Each of a transformer's four 400 V terminals is a copper stem that rises through a hollow porcelain full of oil. This seal closes the porcelain's top: no oil may creep out along the stem, and no rain may get in.

Heights count from the porcelain's top face.
- Below: that face, flat from 23 to 50 mm diameter.
- Above: a porcelain cap, flat from 29 to 50 mm diameter. Its 21 mm bore opens downwards in a 45° cone, 4 mm deep. Once tightened, the cap's face stands 6 mm up.
- Through the middle: a plain 20 mm shank; its thread starts at least 12 mm up.
- Both porcelain faces are used as fired, not ground.
- The M20 nut above the cap is tightened to 20 N m.
- Mineral oil up to 100 °C, between 11 kPa below and 12 kPa above air pressure; outdoor air down to -25 °C.
- 1,600 a year.

Oil has two ways out: across the porcelain faces, and up the shank through the cap's bore. A flat ring closes the first and a cone on top of it the second.

The ring is 50 mm across, as far as both faces are flat, and 7.5 mm thick. Tightening takes it to 6 mm, a squeeze of one fifth, which also follows the unevenness of fired porcelain. The nut gives about 20 / (0.2 x 0.020) = 5 kN for this.

The cone rises 3 mm at 45°, from 29 to 23 mm diameter, and matches the recess in the cap. As the cap comes down, it wedges this lip against the shank. The recess is 4 mm deep, so the lip starts 1 mm short of its end and has room to flow. The 20 mm bore fits the shank without play.

Nitrile withstands mineral oil. The cone rules out cutting from sheet, so the seal is compression-moulded, with the mould parting at the flat underside.

The part in CadQuery (millimetres):

```python
"""LV stem seal."""

import cadquery as cq

SEAL_CONE, CAP_PLAY = 4, 0.5  # a cone in each bushing's cap wedges the seal's lip against the plain shank
LV_SEAL = (50, 20)
LV_SEAL_T = 7.5


def cone_seal(outside, shank, thickness):
    lip = shank / 2 + CAP_PLAY
    return (
        cq.Workplane("XZ")
        .moveTo(shank / 2, 0)
        .lineTo(outside / 2, 0)
        .lineTo(outside / 2, thickness - 0.5)
        .tangentArcPoint((-0.5, 0.5), relative=True)
        .lineTo(lip + SEAL_CONE, thickness)
        .lineTo(lip + 1, thickness + SEAL_CONE - 1)
        .lineTo(shank / 2, thickness + SEAL_CONE - 1)
        .close()
        .revolve(360, (0, 0, 0), (0, 1, 0))
    )


result = cone_seal(*LV_SEAL, LV_SEAL_T)
```
